This housing joins a spindle body, a drive motor and a tool-release cylinder, and encloses the toothed belt. From the spindle axis and the body's rear face: the body is 132 mm wide, reaches 64 mm up, has its upper corners bevelled by 13 mm, and has four M10 threads at ±44, ±38 mm and a round cap of 90 mm diameter. The cylinder's bracket and the motor plate both bear on a plane 64 mm behind, the bracket with M10 screws and studs at ±58, ±54 mm, the plate with M8 threads at ±18, 112 and ±31, 259 mm. The motor axis is 205 mm up and must shift 3 mm each way. Its pulley, with a 70 mm flange at the rear, comes in from behind with the motor, and its end screw reaches to 3 mm behind the body's face. The belt goes over the spindle's tail from behind, before the cylinder is fitted, and over the motor pulley from the front. The cylinder pulls rearward with up to 12 kN, and the motor weighs 32 kg. Make 300 a year.

It is a deep box with a notch and windows, needed in hundreds, so I cast it in grey iron, which is stiff and damps belt noise. The outside has 1 degree of draft, and the belt room's side walls are 10 to 14 mm.

The 12 kN pull passes from the rear wall to the body. That wall is 15 mm thick; the front wall keeps 10 mm under the M10 heads, and each of the four screws takes 3 kN.

The motor pulley's end screw comes within 3 mm of the body's plane. So the case reaches 20 mm forward over the body, in a notch with 1 mm of play each side, and the belt room can start at that plane. An 86 mm wide opening in the front, with four M5 threads for a cover, gives access to belt and screws.

The motor window is 80 mm, which passes the 70 mm flange and leaves room for the 3 mm shift. Four slots, 9 mm wide, allow that shift. Seats, slots and both joint faces are milled.

The model, in FreeCAD:

```python
"""Belt case. Z runs rearward along the spindle axis from the case's front, 20 mm ahead of the body's rear face; Y is up."""

import math

import FreeCAD as App
import Part
from FreeCAD import Vector

REAR = (0, 0, 1)
FRONT = (0, 0, -1)
PITCH = {4: 0.7, 5: 0.8, 6: 1, 8: 1.25, 10: 1.5, 12: 1.75}
DRAFT = 1  # degrees, on the case's outside
BODY_L = 250
BODY_W = 132
BODY_TOP = 64
BODY_BEVEL = 13
REAR_CAP_D = 90
X_CASE, CASE_T, CASE_W, CASE_LOW, CASE_HIGH, CASE_BEVEL, CASE_WALL = 230, 84, 155, -66, 285, 9, 11
NOTCH = BODY_L - X_CASE
FRONT_WALL = 32
REAR_WALL = 69
COVER_SEAT = 7
COVER_LOW = 70
TEETH = 40
BELT_PITCH = 5
BELT_TEETH = 122
TAKE_UP = 3
CENTRES = (BELT_TEETH - TEETH) * BELT_PITCH / 2
FLANGE_D = 70


class Holes:
    """Like holes from places along way. kind: drill, flat (square floor) or tap (drilled on to core)."""

    def __init__(self, places, way, d, depth, kind="drill", pitch=0, core=0):
        self.places = places
        self.way = way
        self.d = d
        self.depth = depth
        self.kind = kind
        self.pitch = pitch
        self.core = core


def tapped(places, way, d, depth, pitch=0, core=0):
    pitch = pitch or PITCH[d]
    return Holes(places, way, d, depth, "tap", pitch, core or depth + 2.5 * pitch)


def drill(part, *patterns):
    """Cuts the holes into the part."""
    for holes in patterns:
        for place in holes.places:
            start, way = Vector(*place), Vector(*holes.way)
            part = part.cut(Part.makeCylinder(holes.d / 2, holes.depth, start, way))
            if holes.kind == "tap":
                core_d = round(holes.d - holes.pitch + 0.01, 1)
                part = part.cut(Part.makeCylinder(core_d / 2, holes.core, start, way))
    return part


def pairs(z, *spots):
    return [(side * x, y, z) for x, y in spots for side in (-1, 1)]


def moved(holes, z):
    return [(x, y, z) for x, y, _ in holes.places]


def bevelled(width, low, high, bevel):
    """A rectangle with its upper corners cut off."""
    x = width / 2
    return [(-x, low), (x, low), (x, high - bevel), (x - bevel, high), (bevel - x, high), (-x, high - bevel)]


def outline(points, z):
    """A closed wire through the points at height z."""
    return Part.makePolygon([Vector(x, y, z) for x, y in points + points[:1]])


def round_corners(prism, radius):
    """Fillets the upright edges of a prism."""
    return prism.makeFillet(radius, [e for e in prism.Edges if e.BoundBox.ZLength > 0.1])


def rounded_block(width, low, high, radius, bottom, top):
    """A block with rounded upright edges, centred in x, from low to high in y."""
    block = Part.makeBox(width, high - low, top - bottom, Vector(-width / 2, low, bottom))
    return round_corners(block, radius)


def slot(x, y, z, width, depth):
    """A slot along y that lets a screw move by TAKE_UP each way."""
    r, low, high = width / 2, y - TAKE_UP, y + TAKE_UP
    wire = Part.Wire([
        Part.LineSegment(Vector(x + r, low, z), Vector(x + r, high, z)).toShape(),
        Part.Arc(Vector(x + r, high, z), Vector(x, high + r, z), Vector(x - r, high, z)).toShape(),
        Part.LineSegment(Vector(x - r, high, z), Vector(x - r, low, z)).toShape(),
        Part.Arc(Vector(x - r, low, z), Vector(x, low - r, z), Vector(x + r, low, z)).toShape(),
    ])
    return Part.Face(wire).extrude(Vector(0, 0, depth))


BODY_CASE_TAPS = tapped(pairs(BODY_L, (44, 38), (44, -38)), FRONT, 10, 23)
CASE_BODY_HOLES = Holes(moved(BODY_CASE_TAPS, FRONT_WALL - 2), FRONT, 11, FRONT_WALL - 2 - NOTCH)
CASE_BODY_SEATS = Holes(moved(BODY_CASE_TAPS, FRONT_WALL + 1), FRONT, 18, 3, "flat")
CASE_COVER_TAPS = tapped(pairs(COVER_SEAT, (50, 82), (50, 268)), REAR, 5, 15)
CASE_BRACKET_TAPS = tapped(pairs(CASE_T, (58, 54), (58, -54)), FRONT, 10, 24)
CASE_SLOTS, SLOT_SEAT = pairs(REAR_WALL + 2, (18, 112), (31, 259)), 19.5
NOTCH_OUTLINE = bevelled(BODY_W + 2, CASE_LOW - 15, BODY_TOP + 1, BODY_BEVEL)
MOTOR_WINDOW, BRACKET_WINDOW = FLANGE_D + 10, (108, 96)


def case_outside(stock=0):
    inset = (CASE_T + stock) * math.tan(math.radians(DRAFT))
    rear = bevelled(CASE_W, CASE_LOW, CASE_HIGH, CASE_BEVEL)
    # the 45 degree bevels move in by the same inset as the other sides
    front = bevelled(CASE_W - 2 * inset, CASE_LOW + inset, CASE_HIGH - inset,
                     CASE_BEVEL - (2 - math.sqrt(2)) * inset)
    return Part.makeLoft([outline(front, 0), outline(rear, CASE_T + stock)], True, True)


def case_room():
    """The room for belt and pulleys, with its three windows."""
    width, low, high, sill = CASE_W - 2 * CASE_WALL, CASE_LOW + CASE_WALL, CASE_HIGH - 8, COVER_LOW + 20
    room = rounded_block(width, low, high, 28, FRONT_WALL, REAR_WALL)
    room = room.makeFillet(3, [e for e in room.Edges if e.BoundBox.ZLength < 0.1])

    recess = rounded_block(width - 8, sill - 10, high - 4, 24, NOTCH, FRONT_WALL)
    recess = recess.makeFillet(3, [e for e in recess.Edges if e.BoundBox.ZMax < NOTCH + 0.1])

    cover_window = rounded_block(86, sill, high - 4.5 + 0, 10, COVER_SEAT, FRONT_WALL)

    x, y = BRACKET_WINDOW
    bracket_window = rounded_block(x, -y / 2, y / 2, 10, REAR_WALL, CASE_T)
    motor_window = Part.makeCylinder(MOTOR_WINDOW / 2, CASE_T - REAR_WALL, Vector(0, CENTRES, REAR_WALL))
    return room.multiFuse([recess, cover_window, bracket_window, motor_window]).removeSplitter()


case = case_outside().cut(case_room())
case = case.cut(Part.makeBox(CASE_W, CASE_HIGH, COVER_SEAT, Vector(-CASE_W / 2, COVER_LOW - 0.5, 0)))
notch = Part.Face(outline(NOTCH_OUTLINE, 0)).extrude(Vector(0, 0, NOTCH))
case = case.cut(round_corners(notch, 10))
case = case.cut(Part.makeCylinder(REAR_CAP_D / 2, FRONT_WALL))
for width, depth in ((9, CASE_T - REAR_WALL), (SLOT_SEAT, 2)):
    for x, y, _ in CASE_SLOTS:
        case = case.cut(slot(x, y, REAR_WALL, width, depth))
case = drill(case, CASE_BODY_HOLES, CASE_BODY_SEATS, CASE_COVER_TAPS, CASE_BRACKET_TAPS)

result = case.removeSplitter()
Part.show(result)
```
